A drone's round body has a lid that is opened for every battery change and must stand sun and rain while satellite signals pass. From the centre of its lower edge, x to the nose, it covers a seal of 211 to 219 mm radius on a rim 247 mm in radius; a flat ring, cut to suit, closes its edge and carries the hinge, and a catch with four M3 on 28 × 15 mm pulls with 27 N on a face at (232, 0, 24.5), tilted 20° up. The strapped battery stands 23.4 mm high within ±103 by ±92, two receivers, 86 mm across and 12 mm deep, hang under the top at (0, ±131) below covers with 69.4 mm centring rings, and a strap eye needs a 30 mm square inside at (−100, 116); 150 a year.

Sun, rain and radio point to a weatherproof plastic, and 150 a year to a cheap tool. I vacuum form the lid from ASA with a 1.2 mm wall, in a hollow tool, so that the outside is the exact face. The sides lean by 10° to release it.

The edge has a radius of 238 mm: well past the seal, and still inside the rim. The top is 44 mm up. Battery, receiver and wall add up to 23.4 + 12 + 1.2 = 36.6 mm, so 7 mm remain where a receiver overhangs the pack.

Thin sheet this wide would flap. A raised band, 110 mm wide and 4 mm high, runs from hinge to catch, and its steps stiffen the crown along the line of pull. At its front the dome is cut to a flat for the catch, with the wall kept full behind it. Two 70 mm holes centre the covers with 0.3 mm a side.

The part in build123d (millimetres):

```python
"""Lid."""

import functools
import math
from build123d import *

M3_CLEAR = 3.4
LID_R, LID_H, LID_WALL, LID_LEAN, LID_KNEE = 238, 44, 1.2, 10, 35
BAND_W, BAND_H, BAND_PROUD, BAND_KNEE, BAND_FLANK = 110, 4, 1.5, 30, 4
COVER_Y = 131
ANTENNA_HOLE = 70
TONGUE_AT, TONGUE_LEAN = (232, 24.5), 20
CATCH_W = 40
CATCH_L = 26
CATCH_HOLES = (28, 15)
UP = (Align.CENTER, Align.CENTER, Align.MIN)


def tan(degrees):
    return math.tan(math.radians(degrees))


def turned_by(degrees, x, y=0):
    """The point (x, y), turned about the origin."""
    c, s = math.cos(math.radians(degrees)), math.sin(math.radians(degrees))
    return (x * c - y * s, x * s + y * c)


def corners(length, width):
    return [(sx * length / 2, sy * width / 2) for sx in (1, -1) for sy in (1, -1)]


def leaning(x, z, degrees):
    """A plane through (x, 0, z) that faces +x, raised by the angle; its own x runs across."""
    along, up = turned_by(degrees, 1)
    return Plane((x, 0, z), x_dir=(0, 1, 0), z_dir=(along, 0, up))


TONGUE_FLAT = leaning(*TONGUE_AT, TONGUE_LEAN)  # on the lid
CATCH_SCREWS = corners(*CATCH_HOLES)


def rounded_polygon(points):
    """A face through (x, y) or (x, y, corner radius)."""
    with BuildSketch() as face:
        Polygon(*[point[:2] for point in points], align=None)
        for x, y, radius in [point for point in points if len(point) == 3]:
            fillet(face.vertices().sort_by_distance((x, y, 0))[0], radius)
    return face.sketch


@functools.cache
def lid_form(inset=0, below=0):
    """The dome with its raised band and the flat for the catch; it runs on below its edge if asked."""
    def dome(radius, height, knee):
        radius, height = radius - inset / math.cos(math.radians(LID_LEAN)), height - inset
        with BuildPart() as solid:
            with BuildSketch(Plane.XZ):
                add(rounded_polygon([(0, -below), (radius + below * tan(LID_LEAN), -below), (radius - height * tan(LID_LEAN), height, knee - inset), (0, height)]))
            revolve(axis=Axis.Z)
        return solid.part

    crest, foot = BAND_W / 2 - inset, BAND_W / 2 + BAND_FLANK - inset
    with BuildPart() as form:
        add(dome(LID_R + BAND_PROUD, LID_H + BAND_H, BAND_KNEE))
        with BuildSketch(Plane.YZ):
            Polygon((0, -below - 1), (foot + BAND_FLANK, -below - 1), (foot, LID_H - 2), (crest - 1, LID_H + BAND_H + 2), (0, LID_H + BAND_H + 2), align=None)
            mirror(about=Plane.YZ)
        extrude(amount=2 * LID_R, both=True, mode=Mode.INTERSECT)
        add(dome(LID_R, LID_H, LID_KNEE))
        with Locations(TONGUE_FLAT.offset(-inset)):
            Box(3 * CATCH_W, 3 * CATCH_L, 8, align=UP, mode=Mode.SUBTRACT)
    return form.part


with BuildPart() as lid:
    add(lid_form())
    add(lid_form(LID_WALL, 1), mode=Mode.SUBTRACT)
    with Locations((0, COVER_Y, LID_H), (0, -COVER_Y, LID_H)):
        Cylinder(ANTENNA_HOLE / 2, 4 * LID_WALL, mode=Mode.SUBTRACT)
    with BuildSketch(TONGUE_FLAT):
        with Locations(*CATCH_SCREWS):
            Circle(M3_CLEAR / 2)
    extrude(amount=2 * LID_WALL, both=True, mode=Mode.SUBTRACT)

result = lid.part
```
